Each arm of a folding drone hinges on a block at a corner of the centre box. Design that block. Datum: the arm's axis where it crosses the face on which arm and block meet; x outward, z up.

- Box plates, 2.5 mm thick, lie against the block at z = ±22.5 and end at x = -14, with screw holes for M3 at x = -20, -38 and -56, y = ±15.
- The arm turns on a 5 mm shoulder screw at x = -6, z = -19. Its lug is 21.8 mm wide, with a 1 mm washer on each side.
- The latch turns on a 4 mm shoulder screw at x = -6, z = 27; its barrel is 23.6 mm wide. Both shoulders are 35 mm long.
- The arm's flat flange, 36 mm wide, meets the block at x = 0. It folds down 94 degrees and must stop flat against the block.
- Thrust: 120 N upward, 434 mm beyond the pivot.
- Box walls end at y = ±18.2, x = -16.6. A foam plug from x = -20 to -15 closes the middle round a 10 mm harness.
- Mass counts. 1,800 a year.

Thrust makes 120 x 0.434 = 52 N m. The flange presses on the top edge, 41.5 mm above the pivot, so the pivot holes take 1.25 kN. That calls for solid metal and holes in line: I mill 6061-T6 and ream both pin holes through the block before cutting the gap.

The block is 36 mm wide with a 24 mm gap, which leaves two 6 mm cheeks. A bridge behind the meeting face, from z = 11 to 22.5, joins them where the flange presses. Below it the gap stays open for lug and harness.

Six M3 threads above and six below pass the moment to the plates: 52 / 0.0475 / 6 = 182 N a screw.

Under the pivot the block ends in a face 4 degrees off level, on which the folded flange lies flat. Windows of 37 x 26 mm save mass. They end at x = -20.5, so walls and foam still close on solid cheeks; the pockets further out are blind.

CAD program (build123d, mm):

```python
"""Hinge fork."""

import math
from build123d import *

PITCH = {3: 0.5, 4: 0.7, 6: 1}
THREAD_DEPTH = 6.5
LEAD_IN = 0.5
BOX_H = 45
FORK_L, FORK_W, FORK_GAP = 62, 36, 24
FORK_SCREWS = [(x, y) for x in (-20, -38, -56) for y in (-15, 15)]
FORK_WINDOW, FORK_WINDOW_AT = (37, 26), -39
FORK_POCKET, FORK_POCKET_AT, FORK_POCKET_DEPTH = (11, 28), (-10, 3), 2
BRIDGE_L, BRIDGE_Z = 9, 11
EAR_L, EAR_R = 12, 4.5
PIVOT, PIVOT_D, PIVOT_EDGE = (-6, -19), 5, 6
LINK_PIN = (-6, 27)
LATCH_PIN_D = 4
ARM_FOLD = 94  # past centre: the folded drone stands on its arms' outer ends, and its weight presses them onto their stops
CUTTER_R, SMALL_CUTTER_R = 5.5, 3.2  # inside corners of milled pieces
Y = Vector(0, 1, 0)
Z = Vector(0, 0, 1)
STANDING = (Align.CENTER, Align.CENTER, Align.MIN)
HANGING = (Align.CENTER, Align.CENTER, Align.MAX)


def rod(d, start, way, length, mode=Mode.ADD):
    with Locations(Plane(start, z_dir=way)):
        Cylinder(d / 2, length, align=STANDING, mode=mode)


def bore(d, start, way, depth):
    rod(d, start, way, depth, Mode.SUBTRACT)


def blind_thread(m, start, way, depth=THREAD_DEPTH):
    bore(m, start, way, depth)
    bore(m - PITCH[m], start, way, depth + 2 * PITCH[m])


def lead_in(d, start, way, size=LEAD_IN):
    with Locations(Plane(start, z_dir=way)):
        Cone(d / 2 + size, d / 2, size, align=STANDING, mode=Mode.SUBTRACT)


def polar(r, angle):
    return r * math.cos(math.radians(angle)), r * math.sin(math.radians(angle))


def across(point, y):
    """A point of a side view, moved across to y."""
    return point[0], y, point[1]


out, down = polar(1, ARM_FOLD)
back, heel = [PIVOT[1] - (PIVOT_EDGE - (x - PIVOT[0]) * out) / down for x in (-EAR_L, 0)]  # the folded arm's flange lies against this face
with BuildPart() as fork:
    with BuildSketch(Plane.XZ) as side:
        Polygon((-FORK_L, -BOX_H / 2), (-EAR_L, -BOX_H / 2), (-EAR_L, back), (0, heel), (0, BOX_H / 2), (-FORK_L, BOX_H / 2), align=None)
        fillet(side.vertices().sort_by_distance((0, heel))[0], PIVOT_EDGE + 0.5)
        with Locations(LINK_PIN):
            Circle(EAR_R)
            Rectangle(2 * EAR_R, 2 * EAR_R, align=(Align.CENTER, Align.MAX))
        with Locations((FORK_WINDOW_AT, 0)):
            RectangleRounded(*FORK_WINDOW, CUTTER_R, mode=Mode.SUBTRACT)
    extrude(amount=FORK_W / 2, both=True)
    with BuildSketch(), Locations((-BRIDGE_L, 0)):
        RectangleRounded(2 * FORK_L, FORK_GAP, CUTTER_R, align=(Align.MAX, Align.CENTER))
    extrude(amount=BOX_H, both=True, mode=Mode.SUBTRACT)
    with Locations((0, 0, BRIDGE_Z)):
        Box(FORK_L, FORK_GAP, BOX_H, align=HANGING, mode=Mode.SUBTRACT)
    with Locations((0, 0, BOX_H / 2)):
        Box(FORK_L, FORK_GAP, BOX_H, align=STANDING, mode=Mode.SUBTRACT)
    with BuildSketch(Plane.XZ.offset(FORK_W / 2), Plane.XZ.offset(-FORK_W / 2)), Locations(FORK_POCKET_AT):
        RectangleRounded(*FORK_POCKET, SMALL_CUTTER_R)
    extrude(amount=FORK_POCKET_DEPTH, both=True, mode=Mode.SUBTRACT)
    for pin, d in ((PIVOT, PIVOT_D), (LINK_PIN, LATCH_PIN_D)):  # reamed in line through both cheeks
        bore(d, across(pin, FORK_W / 2), -Y, FORK_W)
        lead_in(d, across(pin, FORK_W / 2), -Y, 0.3)
    for x, y in FORK_SCREWS:
        blind_thread(3, (x, y, BOX_H / 2), -Z)
        blind_thread(3, (x, y, -BOX_H / 2), Z)

result = fork.part
```
